Please design the piece that holds a small air pump down in its cradle. The pump's motor is a 28 mm cylinder lying level, wrapped in a foam sleeve 2 mm thick and 22 long, which should be squeezed to 1.4 mm so that it damps the hum. Take the motor's axis as datum. Two bosses, 6 mm across, end at the height of the axis, 20.5 mm to either side of it, and take 2.9 mm thread-forming screws with 5.5 mm heads. The cradle below is two ribs hollowed to the same radius, which end 7.8 mm below the axis.

The pump weighs 115 g. If the unit lands upside down, allow 340 N upward on your part. It sits indoors in a closed case. Annual need: 20,000.

The squeezed sleeve sets the bore: 14 + 1.4 = 15.4 mm radius. A half arch over it with a flat foot on each side is a simple open-and-shut moulding in ABS, with the saddle formed by the core.

The arch is 1.8 mm thick and 10 mm wide at the feet, narrowing upward by 1 degree of draft. In the upside-down fall each leg carries 170 N over 18 mm², about 9 MPa. The feet are 2.2 mm thick. What matters there is bending between leg and screw, so the screws stand close: the edge of the head is only about 0.7 mm from the arch. From the middle of the leg the lever is 1.45 mm, so the foot takes 170 × 1.45 = 247 N mm. Over 10 × 2.2² / 6 = 8.1 mm³ that is about 31 MPa, and ABS yields at some 40 MPa: it holds, but with little to spare. A drop test should confirm it. The holes are 3.2 mm, and the feet run 3.5 mm past their centres.

The model, in FreeCAD:

```python
"""Pump clamp."""

import math
import FreeCAD as App
import Part
from FreeCAD import Vector

WALL = 2.2
DRAFT = 1
CLEAR = 3.2
FOAM = 0.7  # what is left of its thickness when fitted
MOTOR_D = 28
SLEEVE_T = 2
CLAMP_W = 10
CLAMP_T = 1.8
CLAMP_SPAN = 41
CRADLE_R = MOTOR_D / 2 + FOAM * SLEEVE_T


def rounded_rectangle(length, width, radius, z):
    x, y = length / 2, width / 2
    i, j = x - radius, y - radius
    k = radius * math.sqrt(0.5)
    edges = [
        Part.LineSegment(Vector(-i, -y, z), Vector(i, -y, z)),
        Part.Arc(Vector(i, -y, z), Vector(i + k, -j - k, z), Vector(x, -j, z)),
        Part.LineSegment(Vector(x, -j, z), Vector(x, j, z)),
        Part.Arc(Vector(x, j, z), Vector(i + k, j + k, z), Vector(i, y, z)),
        Part.LineSegment(Vector(i, y, z), Vector(-i, y, z)),
        Part.Arc(Vector(-i, y, z), Vector(-i - k, j + k, z), Vector(-x, j, z)),
        Part.LineSegment(Vector(-x, j, z), Vector(-x, -j, z)),
        Part.Arc(Vector(-x, -j, z), Vector(-i - k, -j - k, z), Vector(-i, -y, z)),
    ]
    return Part.Wire([e.toShape() for e in edges])


# half ring with a foot on each side
outer_r = CRADLE_R + CLAMP_T
foot_x = (CLAMP_SPAN + 8) / 2
root_x = math.sqrt(outer_r**2 - WALL**2)
y = -CLAMP_W
right = Part.makePolygon([
    Vector(CRADLE_R, y, 0),
    Vector(foot_x, y, 0),
    Vector(foot_x, y, WALL),
    Vector(root_x, y, WALL),
])
outer = Part.Arc(Vector(root_x, y, WALL), Vector(0, y, outer_r), Vector(-root_x, y, WALL))
left = Part.makePolygon([
    Vector(-root_x, y, WALL),
    Vector(-foot_x, y, WALL),
    Vector(-foot_x, y, 0),
    Vector(-CRADLE_R, y, 0),
])
inner = Part.Arc(Vector(-CRADLE_R, y, 0), Vector(0, y, CRADLE_R), Vector(CRADLE_R, y, 0))
profile = Part.Wire(right.Edges + [outer.toShape()] + left.Edges + [inner.toShape()])
clamp = Part.Face(profile).extrude(Vector(0, 2 * CLAMP_W, 0))

# drafted outline
height = 2 * CRADLE_R
inset = height * math.tan(math.radians(DRAFT))
outline = Part.makeLoft([
    rounded_rectangle(CLAMP_SPAN + 7, CLAMP_W, 3, 0),
    rounded_rectangle(CLAMP_SPAN + 7 - 2 * inset, CLAMP_W - 2 * inset, 3 - inset, height),
], True, True)
clamp = clamp.common(outline)

# screw holes
for x in (-CLAMP_SPAN / 2, CLAMP_SPAN / 2):
    clamp = clamp.cut(Part.makeCylinder(CLEAR / 2, 3 * WALL, Vector(x, 0, -WALL)))

result = clamp
Part.show(result)
```
